This beam carries one end of 18 sliding rows and encloses the 36 mm cam that moves them; 40 a year are needed. Taking the cam axis as datum, the inner face is 28 mm in front and the base 38 mm below; two size 9 rails, 580 mm long, lie 25 mm above and below the axis with their feet 24 mm in front of it and M3 screws every 40 mm, and follower bosses 10 mm high reach in at axis height over 543 mm of length. End plates stand 600 mm apart, each held by four M4 screws and two 4 mm dowels; their bearing hubs reach in round the axis, one 41 mm across and 14 mm long, the other 32 mm wide, 26 mm long and up to 25 mm above or below the axis; five M5 screws and 6 mm dowels enter from the base 16 mm behind the axis, and a jam puts up to 910 N along the cam into one end.

A closed cavity 600 mm long is awkward to mill but simple to extrude, so the section is a 6063 profile 52 mm deep and 76 mm high, sawn to length. The cavity clears the cam all round by at least 3 mm, and the 41 mm hub by 0.5 mm, and shuts the cam in, except at the follower slot.

Extruded faces are not true enough for preloaded carriages. The two rail seats are therefore milled to 4 mm below the inner face, leaving a shoulder between them against which both rails are set parallel. Behind each rail the wall is 10 mm thick, all of it used for the M3 threads.

The follower slot is 12 mm high, 1 mm clear above and below the bosses, and 568 mm long. It stops 16 mm short of each end, so the ends stay closed where the plates are dowelled. T-slots for M3 square nuts come free with the profile and take light fittings.

CAD program (build123d, mm):

```python
"""Long housing. X = 0 is its middle, Y = 0 its inner face and Z = 0 the height of the cam axis, which lies at Y = 28."""

import math
from build123d import *

PITCH = {3: 0.5, 4: 0.7, 5: 0.8, 6: 1, 12: 1, 15: 1}
TAP_DRILL = {3: 2.5, 4: 3.3, 5: 4.2, 6: 5, 12: 11}
DRILL_POINT = 140
TAP_ROOM = 3
DOWEL_D = 4
BASE_DOWEL_D = 6
DOWEL_DEPTH = 9
PRESS_TIGHT = 0.02
LONG_ENDS = (-305, 295)
UNIT_W, UNIT_H = 52, 76
CAM_Y = 28
RAIL_SEAT, LIP_T, SHOULDER_H = 4, 2, 1
CAVITY = [(7, 12), (14, 19), (14, 31), (27, 31), (30, 35), (38, 35), (38, 24), (45, 22), (45, 13), (49, 9)]  # upper half
CAVITY_R = 2
T_SLOT = [(1.7, 0), (1.7, 1.5), (3, 1.5), (3, 4.6)]  # half width and depth, for DIN 562 M3 square nuts
T_SLOT_Y, T_SLOT_Z = 22, 17
FOLLOWER_SLOT_W, FOLLOWER_SLOT_MARGIN = 12, 16
END_SCREWS = [(y, z) for y in (9.5, 45) for z in (-30, 30)]
END_DOWELS = [(9.5, -21), (9.5, 21)]
END_THREAD_DEPTH = 10
FOOT_SCREW_Y, FOOT_THREAD_DEPTH = 44, 9.5
LONG_FEET = (-270, -135, 0, 135, 270)
FOOT_DOWELS = (-170, 170)
VENT_AT, VENT_D = (24, 27, UNIT_H / 2), 2  # only for a housing without a cam; not used here
RAIL_W = 9
RAIL_PITCH = 20
RAIL_LEVELS = (25, -25)
RAIL_SHOULDER = RAIL_LEVELS[0] - RAIL_W / 2
LONG_RAIL = 580
CARRIAGE_HOLES = (-7.5, 7.5)
SLIDER_SCREWS = [level + hole for level in RAIL_LEVELS for hole in CARRIAGE_HOLES]
RAIL_THREAD_DEPTH, DATUM_THREAD_DEPTH = 10, 6
DATUM_SEAT_W, DATUM_SEAT_H = 23, 56
HANGING = (Align.CENTER, Align.CENTER, Align.MAX)


def facing(point, normal):
    """A place on a face, with Z pointing out of the metal."""
    return Plane(origin=point, z_dir=normal).location


def drill(points, normal, d, depth, pointed=False):
    """Holes in the part being built; a blind one ends in the drill's point."""
    with Locations(*[facing(p, normal) for p in points]):
        Cylinder(d / 2, depth, align=HANGING, mode=Mode.SUBTRACT)
        if pointed:
            with Locations((0, 0, -depth)):
                Cone(0, d / 2, d / 2 / math.tan(math.radians(DRILL_POINT / 2)), align=HANGING, mode=Mode.SUBTRACT)


def tap_blind(points, normal, size, depth, room=TAP_ROOM):
    """Blind threads, drilled some pitches deeper."""
    drill(points, normal, TAP_DRILL[size], depth + room * PITCH[size], pointed=True)
    drill(points, normal, size, depth)


def rounded_polygon(points):
    """A sketch through (x, y, corner radius)."""
    with BuildSketch(mode=Mode.PRIVATE) as outline:
        Polygon(*[(x, y) for x, y, _ in points], align=None)
        for x, y, radius in points:
            if radius:
                fillet(outline.vertices().sort_by_distance((x, y, 0))[0], radius)
    return outline.sketch


RIGHT = (1, 0, 0)
LEFT = (-1, 0, 0)
FRONT = (0, -1, 0)
UP = (0, 0, 1)
DOWN = (0, 0, -1)


def housing_section():
    """The extruded profile, in the beam's (Y, Z)."""
    t_slot = T_SLOT + [(-u, v) for u, v in reversed(T_SLOT)]
    cavity = rounded_polygon([(y, -z, CAVITY_R) for y, z in CAVITY] + [(y, z, CAVITY_R) for y, z in reversed(CAVITY)])
    with BuildSketch() as section:
        Rectangle(UNIT_W, UNIT_H, align=(Align.MIN, Align.CENTER))
        Rectangle(RAIL_SEAT - SHOULDER_H, UNIT_H - 2 * LIP_T, align=(Align.MIN, Align.CENTER), mode=Mode.SUBTRACT)
        add(cavity, mode=Mode.SUBTRACT)
        with Locations(Location((T_SLOT_Y, -UNIT_H / 2)), Location((T_SLOT_Y, UNIT_H / 2), 180),
                       Location((UNIT_W, T_SLOT_Z), 90), Location((UNIT_W, -T_SLOT_Z), 90)):
            Polygon(*t_slot, align=None, mode=Mode.SUBTRACT)
    return section.sketch


def rail_holes(length):
    count = length // RAIL_PITCH
    return [(k - (count - 1) / 2) * RAIL_PITCH for k in range(count)]


def rail_screws(length):
    """Every second hole takes a screw."""
    return rail_holes(length)[::2]


ends = LONG_ENDS
rail = LONG_RAIL
feet = LONG_FEET
datum = False
driven = True

length = ends[1] - ends[0]
section = housing_section()
with BuildPart() as body:
    extrude(Plane.YZ * section, length / 2, both=True)
    with BuildSketch(Plane.XZ):  # seats for the rails, either side of a shoulder
        Rectangle(length, UNIT_H - 2 * LIP_T)
        Rectangle(length, 2 * RAIL_SHOULDER, mode=Mode.SUBTRACT)
        if datum:
            Rectangle(DATUM_SEAT_W, DATUM_SEAT_H)
    extrude(amount=-RAIL_SEAT, mode=Mode.SUBTRACT)
    if driven:
        with BuildSketch(Plane.XZ):  # at open pitch the grooves are greased through this slot, between the sliders
            SlotOverall(length - 2 * FOLLOWER_SLOT_MARGIN, FOLLOWER_SLOT_W)
        extrude(amount=-CAM_Y, mode=Mode.SUBTRACT)
    else:
        drill([VENT_AT], UP, VENT_D, UNIT_H / 2)
    drill([(x, RAIL_SEAT, z) for x in rail_screws(rail) for z in RAIL_LEVELS], FRONT, 3, RAIL_THREAD_DEPTH)
    if datum:
        tap_blind([(0, RAIL_SEAT, z) for z in SLIDER_SCREWS], FRONT, 3, DATUM_THREAD_DEPTH)
    for x, way in ((length / 2, RIGHT), (-length / 2, LEFT)):
        tap_blind([(x, y, z) for y, z in END_SCREWS], way, 4, END_THREAD_DEPTH)
        if driven:
            drill([(x, y, z) for y, z in END_DOWELS], way, DOWEL_D - PRESS_TIGHT, DOWEL_DEPTH, pointed=True)
    tap_blind([(x, FOOT_SCREW_Y, -UNIT_H / 2) for x in feet], DOWN, 5, FOOT_THREAD_DEPTH)
    drill([(x, FOOT_SCREW_Y, -UNIT_H / 2) for x in FOOT_DOWELS], DOWN, BASE_DOWEL_D - PRESS_TIGHT, DOWEL_DEPTH, pointed=True)

result = body.part
```
